We need the rear support of a pitching machine's frame, 4,000 a year. Take the leg's front end as datum.

- The frame's bottom tube, 28.6 mm outside, ends there. A round connecting piece, 25 mm outside, is welded 35 mm deep into the leg and plugs into that tube.
- A soft foot cap, 27.6 mm bore and 29 mm deep, pushes over the rear end and wants 1 mm of stretch.
- The two front feet stand 541 mm ahead of the datum, 344 mm to the coach's side and 228 mm to the other.
- The coach treads with up to 500 N at a point 78 mm ahead of the datum and 90 mm to his side. The machine must not tip.
- The rear foot may stand up to 340 mm behind the datum.

It lives on wet grass.

Length decides whether the machine tips. With a leg of 228 mm, the line from the rear foot to the coach-side front foot passes 344 x (1 - 463/769) = 137 mm out at the tread, so the foot at 90 mm is 47 mm inside it. With the rear foot at the datum the line would pass at only 50 mm and the machine would tip.

The cap and the connecting piece lead to 28.6 x 1.5 mm tube: the bore of 25.6 mm takes the 25 mm piece with room to lay it against the wall for welding, and the outside gives the cap its 1 mm of stretch.

The tread puts 500 x 463/769 = 301 N on the rear foot. At the front end that is 69 N·m, or 83 MPa, which plain S235 bears easily. The leg is sawn square from stock and needs no holes. It is powder-coated after welding.

CAD program (CadQuery, mm):

```python
"""Back leg, from its rear end; x runs forward, and the brief's datum lies at x = 228."""

import cadquery as cq

TUBE = 28.6
WALL = 1.5
BACK_LEG_L = 228

result = (
    cq.Workplane("YZ")
    .circle(TUBE / 2)
    .circle(TUBE / 2 - WALL)
    .extrude(BACK_LEG_L)
)
```
